In our balance, a fork swings about 5 degrees to lift a test weight at each calibration. This is the pivot it swings on. Measure from the middle of the fork, along the pivot.

The pivot passes through four 4.2 mm holes in stainless sheet:

- the fork's cheeks, 1.5 mm thick, outer faces at 33.75 mm on both sides;
- the bracket's cheeks, 2 mm thick, outer faces at 40 mm.

It goes in from one side once the fork stands in the bracket. It must then stay put, and keep the fork within 1 mm of the middle. A cable passes outside the bracket, so stay within 46 mm.

The cam pushes up with 15 N at 26 mm right of the middle, and each end of the weight presses down with 3.3 N. The right cheek therefore pushes the pivot up with 15 x 59 / 66 - 3.3 = 10 N.

There is no oiling in service. Dry air at 10 to 30 °C. We assemble by hand, 4,000 a year.

Both sheets are stainless, and a stainless pin could gall in them without oil. Brass C360 runs dry against stainless and turns easily. The axle is a length of 4 mm drawn rod, so only its ends and grooves need cutting. In the 4.2 mm holes it has 0.1 mm all round.

It must slide in from one side through four equal holes, so it can't have fixed shoulders on both sides of the fork. Four grooves take spring clips instead, pushed on by hand. The inner pair sits just outside the fork's cheeks and leaves 0.3 mm of play on each side. The outer pair sits 0.3 mm outside the bracket and holds the axle. With 0.1 mm of play in each groove, the fork can shift by 0.8 mm at most.

The grooves are 3.2 mm across and 0.7 mm wide, for clips of 0.6 mm. The inner groove on the right is the weakest place: 10 N x 5 mm / 3.2 mm³ = 16 MPa, which is little for brass.

The length of 86 mm leaves 2 mm of rod beyond each outer groove. Chamfers of 0.4 mm lead the ends into the holes.

The model, in FreeCAD:

```python
"""Fork axle."""

import FreeCAD as App
import Part
from FreeCAD import Vector

FORK_W = 67.5
AXLE_D = 4
AXLE_L = 86
BRACKET_W = 80
CLIP_T, CLIP_GROOVE = 0.6, 3.2
CLIPS = [FORK_W / 2 + 0.3, BRACKET_W / 2 + 0.3]
SIDES = (-1, 1)


def ring(outside, bore, height, base, way):
    outer = Part.makeCylinder(outside / 2, height, base, way)
    return outer.cut(Part.makeCylinder(bore / 2, height, base, way))


axle = Part.makeCylinder(AXLE_D / 2, AXLE_L, Vector(0, 0, -AXLE_L / 2))
axle = axle.makeChamfer(0.4, [e for e in axle.Edges if isinstance(e.Curve, Part.Circle)])
axle = axle.cut([
    ring(AXLE_D + 1, CLIP_GROOVE, CLIP_T + 0.1, Vector(0, 0, s * z), Vector(0, 0, s))
    for s in SIDES for z in CLIPS
])

result = axle
Part.show(result)
```
